The power receptacle of a servo motor stands on a box above the housing, where four leads are soldered to it. Datum: the receptacle's axis and the housing's pad; x runs forward.

- Pad: 58 mm wide, ending at x = 5.3. The motor's frame continues in front, 4 mm lower.
- M3 threads in the pad at x = −18.2 and 0.6, y = ±25.
- Lead opening: x −17.5 to 1.5, 31 mm wide.
- Seal: 1 mm rubber sheet, x −21.5 to 5, 39 mm wide, to be squeezed to 0.8 mm.
- Receptacle: flange 35 mm square, M3 screws 27 mm apart; behind the flange its body is 26 mm across and 5 mm deep, its contacts 8.5 mm deep.
- Receptacle seat at most 30 mm above the pad.
- IP67. The receptacle's shell must be earthed to the pad through this part.
- 20,000 a year.

The box must seal, conduct to earth and hold threads, so it is die-cast in A380. The sealing faces are milled afterwards.

A tower 36.6 mm wide ends 21 mm above the pad, well under the limit. Its bore opens to 30 mm, clearing the 26 mm body and leaving room below the contacts for soldered leads. M3 threads 7.2 mm deep stand in the corners, outside the bore.

The tower overhangs the pad in front; the foot spreads sideways to the four pad screws. Their heads sit in open corners, where a key reaches them from above.

Two toes, 0.8 mm high, stand on the pad beside a 40 mm wide bed. They set the rubber's squeeze and, left bare, carry the earth path. In front, a skirt drops to 0.5 mm above the frame and covers the gap under the overhang without touching it. The outer walls have draft for the die.

The model, in build123d:

```python
"""Terminal box.

x and y are the brief's; z = 0 is the bed on the squeezed rubber, 0.8 above the pad.
PAD_TOP, BOX_AT and SIDE / 2, the frame's top, are heights above the motor's axis.
"""

import math
from functools import cache
from build123d import *

SIDE = 130
CORE_DRAFT = 2.5
STOCK = 0.5
GASKET, SQUEEZE = 1, 0.8  # sheet, and the share of it that is left when tight
PITCH = {2.5: 0.45, 3: 0.5, 4: 0.7, 5: 0.8}
TAP_DRILL_POINT = 140
PAD_WIDE, PAD_TOP = 58, 69
BOX_AT = PAD_TOP + GASKET * SQUEEZE
BOX_SIDE, BOX_HIGH, BOX_BULGE, BOX_BORE = 36.6, 20.2, 1.2, 30
FOOT_REAR, FOOT_FRONT, FOOT_HIGH, FOOT_STEP, FOOT_CORNER = -21.5, 5, 5.8, 9.6, 1.5
FOOT_BLEND = 1.5
SKIRT_FROM, SKIRT_WALL, SKIRT_DEEP = 5.8, 2.2, BOX_AT - SIDE / 2 - 0.5  # where the tower overhangs the pad, it reaches down to the frame
FOOT_SCREWS = [(x, y) for x in (-18.2, 0.6) for y in (-25, 25)]
FOOT_SEAT = 2.8
FOOT_HOLE = 3.4
GASKET_BED = 40
TOE, BED_FRONT = GASKET * SQUEEZE, SKIRT_FROM - 0.2
WELL_REAR = -17.5
WELL_FRONT = 1.5
WELL_WIDE = 31
WELL_CORNER = 4
POWER_SCREWS = 27
POWER_THREAD = 7.2


def pinwheel(x, y):
    return [(x, y), (-y, x), (-x, -y), (y, -x)]


def square(side):
    return pinwheel(side / 2, side / 2)


def section(*points):
    """Half a section through the axis."""
    with BuildSketch(Plane.XZ) as half:
        Polygon(*[p[:2] for p in points], align=None)
        for r, z, radius in (p for p in points if len(p) == 3):
            fillet(half.vertices().sort_by_distance((r, z, 0))[0], radius)
    return half.sketch


def level(z, way=1):
    return Plane((0, 0, z), x_dir=(1, 0, 0), z_dir=(0, 0, way))


def tap_drill(size, depth):
    """Diameter and full depth of the hole under a thread."""
    return size - PITCH[size], depth + 1.6 * PITCH[size]


def tapped_hole(size, depth):
    d, deep = tap_drill(size, depth)
    point = d / 2 / math.tan(math.radians(TAP_DRILL_POINT / 2))
    with BuildPart() as hole:
        revolve(section((0, 0), (size / 2, 0), (size / 2, -depth), (d / 2, -depth), (d / 2, -deep), (0, -deep - point)), Axis.Z)
    return hole.part


def well_outline(plane):
    with BuildSketch(plane) as outline:
        with Locations(((WELL_REAR + WELL_FRONT) / 2, 0)):
            RectangleRounded(WELL_FRONT - WELL_REAR, WELL_WIDE, WELL_CORNER)
    return outline.sketch


def box_pocket():
    """The way from the well up into the box."""
    with BuildPart() as pocket:
        extrude(well_outline(level(-STOCK)), 8.5, taper=3)
    return pocket.part


@cache
def terminal_box_casting():
    half = BOX_SIDE / 2
    with BuildPart() as box:
        with BuildSketch(level(-STOCK)) as tower:
            with BuildLine():
                Polyline((half, half), (-half, half), (-half, -half), (half, -half))
                SagittaArc((half, half), (half, -half), BOX_BULGE)
            make_face()
            fillet(tower.vertices(), 2.5)
        extrude(amount=BOX_HIGH + 2 * STOCK, taper=1.2)
        for wide, front, high in ((PAD_WIDE, FOOT_FRONT, FOOT_HIGH), (BOX_SIDE - 1, -half + 3, FOOT_STEP)):
            with BuildSketch(level(-STOCK)):
                with Locations(((FOOT_REAR + front) / 2, 0)):
                    RectangleRounded(front - FOOT_REAR, wide, FOOT_CORNER)
            extrude(amount=high + STOCK, taper=2)
        with BuildSketch(level(-STOCK)) as skirt:
            add(tower.sketch_local)
            offset(amount=-SKIRT_WALL, mode=Mode.SUBTRACT)
            with Locations((SKIRT_FROM, 0)):
                Rectangle(BOX_SIDE, 2 * BOX_SIDE, align=(Align.MAX, Align.CENTER), mode=Mode.SUBTRACT)
        extrude(-skirt.sketch.face(), SKIRT_DEEP - STOCK, taper=CORE_DRAFT)
        with BuildSketch(Plane.YZ.offset(FOOT_REAR + FOOT_CORNER)) as blends:  # between the foot and the tower
            with Locations((0, FOOT_HIGH - 1)):
                Rectangle(BOX_SIDE + 2 * FOOT_BLEND - 1, FOOT_BLEND + 1, align=(Align.CENTER, Align.MIN))
            with Locations([(side * (half + FOOT_BLEND - 0.2), FOOT_HIGH + FOOT_BLEND) for side in (-1, 1)]):
                Circle(FOOT_BLEND, mode=Mode.SUBTRACT)
        extrude(blends.sketch, FOOT_FRONT - FOOT_REAR - 2 * FOOT_CORNER)
        with BuildSketch(level(-STOCK)) as toes:
            with Locations(((FOOT_REAR + FOOT_FRONT) / 2, 0)):
                RectangleRounded(FOOT_FRONT - FOOT_REAR, PAD_WIDE, FOOT_CORNER)
            Rectangle(2 * BOX_SIDE, GASKET_BED - 2 * STOCK, mode=Mode.SUBTRACT)
        extrude([-f for f in toes.sketch.faces()], TOE, taper=CORE_DRAFT)
        with BuildSketch(level(FOOT_HIGH)) as seats:  # open corners for the screw heads
            for x, y in FOOT_SCREWS:
                with Locations((x + math.copysign(2.5, x), y + math.copysign(2.5, y))):
                    RectangleRounded(12, 12, 3.3)
        extrude([-f for f in seats.sketch.faces()], FOOT_HIGH - FOOT_SEAT, taper=4, mode=Mode.SUBTRACT)
        revolve(section((0, 2.3), (BOX_BORE / 2 - 0.7, 2.3, 1), (BOX_BORE / 2, BOX_HIGH + STOCK), (0, BOX_HIGH + STOCK)), Axis.Z, mode=Mode.SUBTRACT)
        add(box_pocket(), mode=Mode.SUBTRACT)
    return box.part


with BuildPart() as box:
    add(terminal_box_casting())
    for z, wide in ((-TOE, 2 * PAD_WIDE), (0, GASKET_BED)):
        with Locations((BED_FRONT, 0, z)):
            Box(BOX_SIDE, wide, SKIRT_DEEP, align=(Align.MAX, Align.CENTER, Align.MAX), mode=Mode.SUBTRACT)
    split(bisect_by=level(BOX_HIGH), keep=Keep.BOTTOM)
    with Locations(FOOT_SCREWS):
        Hole(FOOT_HOLE / 2, FOOT_HIGH)
    with Locations([(x, y, BOX_HIGH) for x, y in square(POWER_SCREWS)]):
        add(tapped_hole(3, POWER_THREAD), mode=Mode.SUBTRACT)

result = box.part
```
